A hand-pushed tool carriage runs on grooved rollers above and below a rail, and this stud carries a lower roller and sets it against its shaft without play. From the face of the carriage plate, which is 15 mm thick and has an 11 mm hole, come a 2.5 mm shim and then the roller's inner ring, with a 20 mm bore and 23 mm width; both must end up clamped to the plate. The roller has to shift by at least 0.8 mm up or down during setting, and the only access is from under the rail, with a spanner. The stud sees up to 1,100 N across its axis and 1,100 N along it, towards the plate. The need is 160 a year.

Turning the stud must move the roller, so its M10 thread lies 1 mm off the axis of the 19.98 mm journal. Half a turn then covers 2 mm, or 1 mm either way from the middle. The thinnest wall beside the thread is still 4 mm.

Shim and ring together are 25.5 mm deep. The journal ends 0.3 mm short of the plate, so the screw that comes through the plate pulls the head onto the ring and clamps the whole stack. Friction then holds the setting.

The head is a hexagon, 22 mm across flats and only 3 mm thick. A thin spanner reaches it from below and holds it while the screw is tightened.

It is turned from C45 bar, parted off and faced; the flats are milled, and the thread is made in a jig that sets the 1 mm offset. The loads are small for a 20 mm journal.

The model, in CadQuery:

```python
"""Eccentric stud."""

import math
import cadquery as cq

LEAD_IN = 0.5
SHAFT_Y = -126
CARRIAGE_Y = -140
ROLLER_BORE = 20
ROLLER_W = 23
ECCENTRIC = 1
SHIM_T = SHAFT_Y - CARRIAGE_Y - ROLLER_W / 2
STUD_FLATS, STUD_HEAD_T, STUD_SHORT = 22, 3, 0.3

r, top = (ROLLER_BORE - 0.02) / 2, SHIM_T + ROLLER_W

stud = (
    cq.Workplane("XY", origin=(0, 0, STUD_SHORT))
    .circle(r)
    .extrude(top - STUD_SHORT)
    .faces("<Z")
    .chamfer(LEAD_IN)
    .faces(">Z")
    .workplane(origin=(0, 0, 0))
    .polygon(6, STUD_FLATS / math.cos(math.radians(30)))  # for a thin spanner, from under the rail
    .extrude(STUD_HEAD_T)
    .faces(">Z")
    .workplane(origin=(ECCENTRIC, 0, 0))
    .hole(10)
)

result = stud
```
